A stainless water pipe slides on rollers by means of a channel rail along each flank. Between pipe and rail, something must carry the roller loads across the gap.

- Pipe: 450 mm outside diameter, 5 mm wall.
- Rail: 130 mm high, its corners bent to a 15 mm outer radius, with its flat back 20 mm out from the pipe's widest point and its mid-height 10 mm above the pipe's axis.
- Load: a roller passes with up to 10 kN, up or down, 35 mm beyond the rail's back.
- The rail's outer side must stay free for the rollers.
- Flood water and grit; pipe and rail are never separated.
- 160 a year.

The gap is only 20 mm at its narrowest, so a flat plate set across the pipe fills it directly, and welds to both sides. I laser-cut it from 10 mm 304, the grade that suits a stainless pipe left unpainted.

One edge is straight for the rail. The other is an arc of 225.15 mm radius, which leaves 0.15 mm to the pipe for fit-up. The plate is 150 mm high, 10 mm more than the rail at top and bottom. The rail's rounded corners curve away from the straight edge, so the fillet welds, one on each face of the plate, hold only on the 100 mm flat between them. With a 3 mm throat they see 10,000 × 35 / (2 × 3 × 100² / 6) = 35 MPa in bending and 10,000 / (2 × 3 × 100) = 17 MPa in shear, which is little for 304.

The plate's full height spreads the load along the thin pipe wall. The roller's moment about the pipe is 10 kN × 55 mm, and the rib sees 550,000 / (10 × 150² / 6) = 15 MPa. As the rail sits 10 mm high, the arc is not symmetrical about the plate's middle.

CAD program (CadQuery, mm):

```python
"""Pipe rib."""

import cadquery as cq

PLATE = 10
RAIL_W = 10  # height of the rail's middle over the pipe's axis
PIPE_R = 225
RAIL_Y = 245
HOOP_FLAT = 150
RIB_W = (RAIL_W - HOOP_FLAT / 2, RAIL_W, RAIL_W + HOOP_FLAT / 2)


def rib(flank):
    """A plate between the rail and the pipe's flank, whose x is given at the three heights; the origin is on the pipe's axis, x points out to the rail and y up."""
    start, middle, end = zip(flank, RIB_W)
    return (
        cq.Workplane("XY")
        .moveTo(*start)
        .threePointArc(middle, end)
        .lineTo(RAIL_Y, RIB_W[2])
        .lineTo(RAIL_Y, RIB_W[0])
        .close()
        .extrude(PLATE)
    )


def make_pipe_rib():
    return rib([((PIPE_R + 0.15) ** 2 - w**2) ** 0.5 for w in RIB_W])


result = make_pipe_rib()
```
